A 30 mm square steel bar carries the front idler of a robot's track and slides lengthwise to tension it; this part guides the bar on top of a steel beam 40 mm wide. In its normal place the idler's axle lies 65 mm ahead of the beam's front end, and it travels from 34 mm further forward to 40 mm back; an M6 cap screw, with a head 10 mm across, stands on top of the bar 112 mm behind the axle and must end the travel both ways. When the track pulls hard, 2.2 kN press the axle down, up to 75 mm ahead of the beam. Mud gets everywhere, and 300 are needed a year.

Square hollow section of 35 × 35 × 2 mm measures 31 mm inside, which gives the bar 0.5 mm a side for grease and dirt. It is a stock size, so sawing makes the guide, but the bead that ordinary welded section keeps inside can take up all of that play. The section must be ordered with its inside bead removed; then nothing has to be machined inside. Its corners are rounded to about 2 mm inside, not the 1 mm drawn, and a sharp-edged bar clears only 1.7 mm, so the bar's long edges need a chamfer of 2 mm. It is also 2.5 mm narrower than the beam on each side, and the rounded corners of both leave a groove for the weld.

A length of 120 mm keeps the edge loads moderate. With 2.2 kN at 75 mm, the front edge carries 3.6 kN downward and the rear end 1.4 kN upward.

The slot for the screw's head is milled in the top wall only. The travel is 74 mm and the head 10 mm, so it is 84 mm long, and 12 mm wide. It begins 8 mm from the front end and stops 28 mm short of the rear one, so the top wall is whole where the bar pushes up. A slot of 10.5 mm would be too narrow: it leaves the head 0.25 mm a side where the bar has 0.5 mm, so a side load on the idler lands on the M6 screw before the bar meets a wall. The 12 mm give the head 1 mm a side, and the bar meets the wall first.

The model, in FreeCAD:

```python
"""Tension sleeve. It runs along z from its front end at z = 0, and its top wall, with the slot, is at -y.
IDLER_Y and BEAM_Y are places along the robot, counted rearward."""

import FreeCAD as App
import Part
from FreeCAD import Vector

IDLER_Y = -545
BEAM_Y = (-480, 388)
SLEEVE, SLEEVE_WALL, SLEEVE_L, SLEEVE_SLOT_W = 35, 2, 120, 12
TENSION_OUT, TENSION_IN, TAKE_UP = 10, 40, 24  # the adjustment forward and back, and the further travel forward that takes up slack in the track
SLIDER_STOP = 112


def rounded_bar(width, height, radius, length):
    """A solid bar along z, centred on the axis, with rounded corners."""
    bar = Part.makeBox(width, height, length, Vector(-width / 2, -height / 2, 0))
    corners = [e for e in bar.Edges if e.BoundBox.ZLength > length / 2]
    return bar.makeFillet(radius, corners)


def box_tube(width, height, wall, length):
    """A length of hollow section along z, with corners of 1.5 walls."""
    outer = rounded_bar(width, height, 1.5 * wall, length)
    inner = rounded_bar(width - 2 * wall, height - 2 * wall, 0.5 * wall, length)
    return outer.cut(inner)


def slot_along_z(length, width, y, z, depth):
    """A round-ended slot, centred on x = 0 and the given z, cut from y towards +y."""
    r = width / 2
    low, high = z - length / 2 + r, z + length / 2 - r
    wire = Part.Wire([
        Part.LineSegment(Vector(r, y, low), Vector(r, y, high)).toShape(),
        Part.Arc(Vector(r, y, high), Vector(0, y, high + r), Vector(-r, y, high)).toShape(),
        Part.LineSegment(Vector(-r, y, high), Vector(-r, y, low)).toShape(),
        Part.Arc(Vector(-r, y, low), Vector(0, y, low - r), Vector(r, y, low)).toShape(),
    ])
    return Part.Face(wire).extrude(Vector(0, depth, 0))


IDLER_OUT = TENSION_OUT + TAKE_UP
SLEEVE_SLOT_Y = IDLER_Y + SLIDER_STOP + (TENSION_IN - IDLER_OUT) / 2 - BEAM_Y[0]
SLEEVE_SLOT_L = TENSION_IN + IDLER_OUT + 10  # the stop screw's head is 10 across

part = box_tube(SLEEVE, SLEEVE, SLEEVE_WALL, SLEEVE_L)
# the cutter stands 1 proud of the wall on both sides
slot = slot_along_z(SLEEVE_SLOT_L, SLEEVE_SLOT_W, -SLEEVE / 2 - 1, SLEEVE_SLOT_Y, SLEEVE_WALL + 2)

result = part.cut(slot)
Part.show(result)
```
